A toothed screw flight cuts settled silt and moves it along a drum of 140 mm diameter in 304 stainless, to which it is welded. The screw is left-handed with a lead of 80 mm; each piece covers 50 mm of the drum's length, and the next one carries on from its end. One motor can put 88 N m into the drum, in the worst case all on one tooth, and the spray bar's ears come as near as 103 mm to the drum's axis. The yearly need is 80.

At an 80 mm lead, 50 mm of drum takes 225° of flight. That is less than a full turn, so each piece can be cut as a flat open ring by laser and pressed to its lead in one die, which also trims it. Rolling a continuous screw isn't worth a machine for 80 pieces.

The sheet is 4 mm 304, which welds readily to the drum. It will wear faster than a hardened steel, and I accept that. The foot has a radius of 70.2 mm, a 0.2 mm gap for fitting, and each end stops 0.45° short of the joint with the next piece.

Tooth tips run at 97 mm, 6 mm inside the spray bar's ears. Eighteen teeth, 15 mm high, are raked forward the way the drum cuts. With 88 N m on a single tooth, its tip takes 907 N. Over 15 mm that is 13.6 N m on a root about 13.4 mm wide, or 113 MPa.

The part in CadQuery (millimetres):

```python
"""Right flight."""

import math
import cadquery as cq

DRUM_D = 140
FLIGHT_T, FLIGHT_LEAD, FLIGHT_SPAN, FLIGHT_TEETH = 4, 80, 225, 18
FLIGHT_TIP, TOOTH_H = 97, 15
FLIGHT_GAP = 0.002


def polar(r, angle):
    return r * math.cos(math.radians(angle)), r * math.sin(math.radians(angle))


DRUM_R = DRUM_D / 2


def helicoid(hand, inner, outer, beyond, z, thickness):
    """A screw surface over one flight and so many degrees beyond each end, with that thickness along z."""
    rise = FLIGHT_LEAD * (FLIGHT_SPAN + 2 * beyond) / 360
    start = cq.Vector(0, 0, z - FLIGHT_LEAD * beyond / 360)
    edges = [
        cq.Wire.makeHelix(FLIGHT_LEAD, rise, r, lefthand=hand < 0)
        .Edges()[0]
        .rotate(cq.Vector(0, 0, 0), cq.Vector(0, 0, 1), -hand * beyond)
        .translate(start)
        for r in (inner, outer)
    ]
    return cq.Solid.extrudeLinear(cq.Face.makeRuledSurface(*edges), cq.Vector(0, 0, thickness))


def flight_plan(hand):
    """The toothed outline seen along the drum."""
    radii = DRUM_R + 0.2, FLIGHT_TIP - TOOTH_H, FLIGHT_TIP  # foot, roots of the teeth, tips

    def rim(share, tip):
        return polar(radii[1 + tip], hand * share * FLIGHT_SPAN)

    def foot(share):
        return rim(share, -1)

    tooth = ((0.08, 0), (0.5, 1), (0.88, 1), (0.83, 0))  # raked forward, the way the drum cuts
    teeth = [rim((k + along) / FLIGHT_TEETH, tip) for k in range(FLIGHT_TEETH) for along, tip in tooth]
    start, end = FLIGHT_GAP, 1 - FLIGHT_GAP
    return (
        cq.Workplane("XY", origin=(0, 0, -FLIGHT_T))
        .polyline([foot(start), rim(start, 0), *teeth, rim(end, 0), foot(end)])
        .threePointArc(foot((start + end) / 2), foot(start))
        .close()
    )


hand = -1

result = cq.Workplane(obj=helicoid(hand, 50, FLIGHT_TIP + 8, 5, 0, FLIGHT_T)).intersect(
    flight_plan(hand).extrude(FLIGHT_LEAD)
)
```
